Two belt idlers hang side by side under this beam at the top of a robot's lift. Each hangs on two long M4 screws, which also set its belt's tension.

All places are from the beam's middle.
- Supports: one upright at each end, with a top face 11 x 30 mm centred 60.5 mm out, and two M4 threads 8 mm before and behind the centre line.
- Hanging screws: M4, on the centre line, 4.5 and 31.5 mm out on both sides. Their heads are turned from above.
- Load: 700 N down on each of the four screws, steady, from the belts' set tension. It rises to 1000 N for a moment when the lift pulls its hardest near the top of its travel.
- The beam may sag by 0.2 mm at most, so that the belts keep their track.
- Room: 150 mm long, 40 mm deep, 25 mm high.
- 50 needed a year.

Sag decides the thickness. The supports carry 1400 N each, and the moment between the inner screws is 1400 x 60.5 - 700 x (31.5 + 4.5) = 59 500 Nmm. A 6061 bar 30 mm deep and 16 mm high sags about 0.12 mm under it. At 10 mm high it would sag 0.5 mm. At the lift's hardest pull, with 1000 N on each screw, the 16 mm bar sags about 0.12 x 1000 / 700 = 0.17 mm, still under 0.2 mm.

The weakest section is at an inner screw hole, where 25.5 mm of width is left: 59 500 / (25.5 x 16² / 6) = 55 MPa, and 78 MPa at the hardest pull, which is low for this alloy.

The bar is 132 mm long, so it covers both uprights fully. All eight holes are plain 4.5 mm clearance holes, drilled through from one side. The threads are in the pieces below, so turning a screw's head draws its idler up. Milled from plate and anodised, it needs no other feature.

The model, in CadQuery:

```python
"""Idler beam. The origin is the middle of its underside, and z is up."""

import cadquery as cq

CLEAR = {2.5: 2.9, 3: 3.4, 4: 4.5, 5: 5.5, 6: 6.6, 8: 9.0}
CORE_W = 60
BELT_X = 18
JACK_X = 13.5
IDLER_T = 6
IDLER_LEDGE = 5
IDLER_BEAM = (30, 16)
BEAM_SCREW_Y = 8


def both(half):
    return -half, half


IDLER_MID = (IDLER_T - IDLER_LEDGE) / 2  # from CORE_W out to the middle of an upright's top face
JACKS = [x + u for x in both(BELT_X) for u in both(JACK_X)]
BEAM_POINTS = [(x, y) for x in both(CORE_W + IDLER_MID) for y in both(BEAM_SCREW_Y)]

width, t = IDLER_BEAM
result = (
    cq.Workplane("XY")
    .box(2 * (CORE_W + IDLER_T), width, t, centered=(True, True, False))
    .edges("|Z")
    .fillet(2)
    .faces(">Z")
    .workplane(origin=(0, 0, t))
    .pushPoints(BEAM_POINTS + [(x, 0) for x in JACKS])
    .hole(CLEAR[4])
)
```
